Yearly need 300: the front frame of a 15.6 inch touch screen on a medical robot. It frames the glass, hides the monitor's edge and closes the housing's back.

Datum: middle of the frame's rear face; x to the user's left, y up, depth toward the user.

- Monitor: 362 × 214 mm with 4 mm corners, middle at y = 5, glass 9 mm forward of the datum. It is held from behind, not by the frame. Its picture and touch field is 346 × 196 mm.
- Microphone opening at x 176, y 120.
- The back is a tray, 420 × 266 mm with 26 mm corners, whose trimmed rim meets the frame.
- Six M3 studs, 6 mm long, come from behind at x = ±190, y = 108, -5 and -108, and pull frame and tray together.

Depth may reach 15 mm. Fingers press all round the picture, and it is wiped daily.

The frame is a plate with a window, so I rout it from 12 mm ABS. An injection tool wouldn't pay at 300 a year, and solid plate gives the studs thread without bosses.

The outline follows the tray: 420 × 266 mm with 26 mm corners. At the rear a step, 4 mm wide and 0.3 deep, takes the tray's trimmed rim.

The window is 350 × 200 mm, 2 mm more than the touch field on every side. At just the field's size, its 4.5 mm corner radius would cover the field's corners by 1.9 mm, and a monitor that sits a little aside would lose a strip as well. The larger window frees the whole field with the monitor up to 0.6 mm aside, and still hides 6 mm of the monitor's edge. Behind it a recess of 364 × 216 mm gives the monitor 1 mm all round. It is 9.3 mm deep, 0.3 more than the glass needs, so the frame stays off the glass while nobody leans on it. A finger can close that gap: the upper rail, 20 × 12 mm of ABS, spans 380 mm between studs, and 2 to 7 N in its middle bend it by 0.3 mm, depending on how firmly its ends are held. The plastic then touches the glass only outside the touch field. In front of the glass 2.7 mm of plastic remain.

Six M3 threads, 7.5 mm deep, take the studs, and their drill points stop 2.25 mm short of the front. The outer front edge has a 5 mm radius, easy to wipe. The window's front edge has a 1 mm radius: the router would leave it sharp, just where fingers press and the cloth passes. A 3 mm hole serves the microphone.

The model, in FreeCAD:

```python
"""Bezel. Its rear face is z = 0, and z points away from the user: the front is z = -12."""

import FreeCAD as App
import Part
from FreeCAD import Vector

DOWN = Vector(0, 0, -1)
PITCH = {2.5: 0.45, 3: 0.5, 4: 0.7, 5: 0.8, 6: 1, 8: 1.25, 10: 1.5, 12: 1.75, 20: 1.5}  # M20 is the fine thread of conduit fittings (EN 60423)
POINT = 0.3  # length of a 118 degree drill point, in diameters


def rounded_block(size, corner, deep, y=0):
    """A block with rounded corners, centred on (0, y), from z = 0 down to z = -deep."""
    block = Part.makeBox(size[0], size[1], deep, Vector(-size[0] / 2, y - size[1] / 2, -deep))
    upright = [e for e in block.Edges if abs(e.CenterOfMass.z + deep / 2) < 1e-4]
    return block.makeFillet(corner, upright)


def hole(at, along, d, depth):
    """A drilled hole; depth is that of its full diameter."""
    drill = Part.makeCylinder(d / 2, depth, at, along)
    point = Part.makeCone(d / 2, 0, POINT * d, at + along * depth, along)
    return drill.fuse(point)


def tapped(at, along, size, thread):
    """A tapped hole, drilled three pitches deeper than its thread."""
    core = hole(at, along, round(size - PITCH[size], 2), thread + 3 * PITCH[size])
    return core.fuse(Part.makeCylinder(size / 2, thread, at, along)).removeSplitter()


SCREEN = (420, 266)
SCREEN_CORNER = 26
TRAY_SEAM = (4, 0.3)
SCREEN_SCREWS = [(side * 190, y) for side in (-1, 1) for y in (108, -5, -108)]
PINHOLE_AT, PINHOLE_D = (176, 120), 3  # for the monitor's microphone
BEZEL_THICK, BEZEL_EDGE, PANEL, PANEL_RISE, PICTURE, PANEL_SUNK = 12, 5, (362, 214, 12), 5, (346, 196), 9
REBATE, WINDOW_CORNER = (PANEL[0] + 2, PANEL[1] + 2), 4.5
OPENING, WINDOW_EDGE = (PICTURE[0] + 4, PICTURE[1] + 4), 1  # frees the whole touch field with the monitor up to 0.6 aside


def bezel_holes():
    return [tapped(Vector(x, y, 0), DOWN, 3, 7.5) for x, y in SCREEN_SCREWS] + [hole(Vector(*PINHOLE_AT, 0), DOWN, PINHOLE_D, BEZEL_THICK)]


def front_edges(shape):
    return [e for e in shape.Edges if abs(e.CenterOfMass.z + BEZEL_THICK) < 1e-4]


bezel = rounded_block(SCREEN, SCREEN_CORNER, BEZEL_THICK)
bezel = bezel.makeFillet(BEZEL_EDGE, front_edges(bezel))

# room for the trimmed rim of the back
inside = [size - 2 * TRAY_SEAM[0] for size in SCREEN]
rim = rounded_block(SCREEN, SCREEN_CORNER, TRAY_SEAM[1]).cut(rounded_block(inside, SCREEN_CORNER - TRAY_SEAM[0], TRAY_SEAM[1]))
bezel = bezel.cut(rim)

for size, deep in ((OPENING, BEZEL_THICK), (REBATE, PANEL_SUNK + 0.3)):
    bezel = bezel.cut(rounded_block(size, WINDOW_CORNER, deep, PANEL_RISE))

# the window's front edge, under fingers and cloth
window = [
    e for e in front_edges(bezel)
    if abs(e.CenterOfMass.x) < OPENING[0] / 2 + 0.1 and abs(e.CenterOfMass.y - PANEL_RISE) < OPENING[1] / 2 + 0.1
]
bezel = bezel.makeFillet(WINDOW_EDGE, window)

result = bezel.cut(bezel_holes())
Part.show(result)
```
